The pull-out handle of a wheeled dirt bin slides on two legs, and this is one of them. It runs in an outer tube with a 17 mm bore; heights count from the floor with the bin in the machine. The outer tube ends at 452 mm and is closed by a plug up to 141 mm. A 4 mm cross pin in the leg runs in the outer tube's slot, from 156 mm with the handle in to 406 mm with it out. The grip, a square steel tube, sits on top at 466 mm. Tipping the full bin takes about 38 N per leg at the grip, 275 mm above the outer tube. 3,000 legs a year.

The leg bends most where it leaves the outer tube: 38 N × 275 mm = 10.5 N m. Round steel tube, 16 × 1.5 mm, has a modulus of 227 mm³, so it sees 46 MPa and can stand a good jerk. It slides in the 17 mm bore with 0.5 mm all round, which leaves room for paint.

The length is 320 mm, from the grip down to 146 mm, 5 mm above the plug. Pulled right out, 56 mm of it stays inside the outer tube and keeps the handle steady.

S235 tube is sawn square and needs only one more feature. A cross hole 10 mm from the lower end is reamed to 3.98 mm, so the pin is a press fit and cannot wander out of the slot. The top end stays plain for welding to the grip, and powder coating follows, with the cross hole plugged so that no powder spoils the press fit.

CAD program (FreeCAD, mm):

```python
"""Inner tube, upright, with its lower end on z = 0, which lies 146 above the floor."""

import FreeCAD as App
import Part
from FreeCAD import Vector

Y = Vector(0, 1, 0)


def make_ring(bore, diameter, length):
    return Part.makeCylinder(diameter / 2, length).cut(Part.makeCylinder(bore / 2, length))


CROSS_PIN_BORE = 3.98
TUBE_WALL = 1.5
INNER_D = 16
INNER_Z = (146, 466)
GRIP_PIN_Z = 156

tube = make_ring(INNER_D - 2 * TUBE_WALL, INNER_D, INNER_Z[1] - INNER_Z[0])
hole = Part.makeCylinder(CROSS_PIN_BORE / 2, 2 * INNER_D, Vector(0, -INNER_D, GRIP_PIN_Z - INNER_Z[0]), Y)

result = tube.cut(hole)
Part.show(result)
```
